The top of a bedside table is a 498 mm square board resting on its two side walls. Its front and rear edges are free and need stiffening from below, and the rim must look equally thick all round.

- Strips 22 mm thick already run under the two side edges. The clear space between them is 378 mm.
- The new piece is glued to the board's underside, its outer face in line with the board's edge.
- Two 8 mm dowels come down 20 mm from the board, 30 mm in from that edge and 160 mm either side of the middle.
- A drawer handle passes 2 mm below the rim at the front, so nothing may hang lower than the side strips.
- The top carries 500 N, spread over it.
- Edging covers the outer face afterwards. Indoors, dry.
- Make 4,000 a year, the same for front and rear.

What counts here is depth under the free edge. A piece 22 mm thick matches the side strips, keeps clear of the handle, and more than doubles the depth of a 15 mm board. It is raw MDF, which takes glue on its sawn and sanded faces and is never seen.

The length is 377 mm, 0.5 mm short at each end. The dowels alone then set its position, and a slightly long piece cannot push the side strips apart. The small gaps mean that the board alone carries the bending there, but they lie only 46 mm from the walls, where the bending is low.

At 60 mm wide the dowels sit on the centre line. Their 8 mm holes go right through, so the piece has no top or bottom and fits either edge.

The model, in OpenSCAD:

```openscad
// Cross strip.

$fn = 96;

SIZE = 500;
BAND = 1;
STRIP_W = 60;  // build-up of raw MDF under the top's rim
STRIP_T = 22;
STRIP_DOWELS = [-160, 160];  // along each strip; they locate it on the top board
SAW_PLAY = 0.5;  // for a piece that lies between others
CORE = SIZE - 2 * BAND;
DOWEL_D = 8;

eps = 0.01;

difference() {
    translate([0, 0, STRIP_T / 2])
        cube([STRIP_W, CORE - 2 * (STRIP_W + SAW_PLAY), STRIP_T], center = true);

    for (y = STRIP_DOWELS)
        translate([0, y, -eps])
            cylinder(d = DOWEL_D, h = STRIP_T + 2 * eps);
}
```
